In a vacuum port for plain tube, an 18.77 x 1.78 mm O-ring has to be squeezed onto a 19.05 mm metal or 19.0 mm glass tube, and this part does the pushing. Measured from the body's flat end face, the O-ring lies on the floor of a seat 22.6 mm across and 3.2 mm deep, whose mouth widens to 23.3 mm over the last 0.6 mm; the end face is flat out to 26.6 mm diameter. A nut with a flat lip, bored 19.3 mm, turns against the part's back and pushes with up to 690 N. The part must pass the nut's thread, 26.9 mm inside, and must stop by itself at 22 to 30% squeeze, with the rubber filling under 90% of its room when cold, since it is baked at 200 °C. We make 2,000 a year.

A collar 26.4 mm across and 1 mm thick passes the nut's thread and lands on the body's end face, so metal and not the user sets the squeeze. The 22.5 mm nose slides in the seat with 0.05 mm a side and stops 1.0 mm above the floor.

A flat nose would press the rubber against the floor, and onto the tube only as it spreads. A hollow bevel, 30° to the face from 22 mm diameter, also drives it inward, and gives 24% squeeze. Behind the bevel, a pocket 20.6 mm across and 1.4 mm deep leaves room to swell: the rubber fills about 82% when cold.

The bevel's edges are rounded to 0.4 mm so that they do not cut the rubber.  The 19.3 mm bore clears the tube and has broken edges for glass.

Stainless 304 stands the bakes. The ring is turned from heavy-wall tube, which saves drilling out the middle.

CAD program (build123d, mm):

```python
"""Pressure ring. The nose is at z = 0; its hollow bevel wedges the O-ring onto the tube."""

from math import radians, tan
from build123d import *

EDGE, CORNER_R = 0.15, 0.4  # broken edges, and the radius at turned shoulders
BORE_D = 19.3
SEAT_D = 22.6
RING_L = 3.2  # ends behind the O-ring
BEVEL_D, BEVEL_ANGLE = 22, 30  # hollow bevel with rounded edges, its angle taken from the face
POCKET_D, POCKET_DEPTH, POCKET_R = 20.6, 1.4, 0.2  # air-side room for the rubber to swell into when baked
NOSE_D, NOSE_R = SEAT_D - 0.1, 0.1  # slides in the seat
COLLAR_D, COLLAR_T = 26.4, 1  # meets the body's end and limits the squeeze
BEVEL_SLOPE = tan(radians(BEVEL_ANGLE))
BEVEL_L = (BEVEL_D - POCKET_D) / 2 * BEVEL_SLOPE
UP = (Align.CENTER, Align.CENTER, Align.MIN)


def circles(piece, *places):
    """The piece's round edges at these (diameter, height) places."""
    return [edge for edge in piece.edges().filter_by(GeomType.CIRCLE) for d, z in places
            if abs(2 * edge.radius - d) + abs(edge.arc_center.Z - z) < 0.01]


with BuildPart() as ring:
    Cylinder(NOSE_D / 2, RING_L, align=UP)
    with Locations((0, 0, RING_L - COLLAR_T)):
        Cylinder(COLLAR_D / 2, COLLAR_T, align=UP)
    Hole(BORE_D / 2)
    Cylinder(POCKET_D / 2, POCKET_DEPTH, align=UP, mode=Mode.SUBTRACT)
    Cone(BEVEL_D / 2, POCKET_D / 2, BEVEL_L, align=UP, mode=Mode.SUBTRACT)
    fillet(circles(ring, (NOSE_D, RING_L - COLLAR_T), (BEVEL_D, 0), (POCKET_D, BEVEL_L)), CORNER_R)
    fillet(circles(ring, (NOSE_D, 0)), NOSE_R)
    fillet(circles(ring, (POCKET_D, POCKET_DEPTH)), POCKET_R)
    chamfer(circles(ring, (BORE_D, POCKET_DEPTH), (COLLAR_D, RING_L), (BORE_D, RING_L)), EDGE)

result = ring.part
```
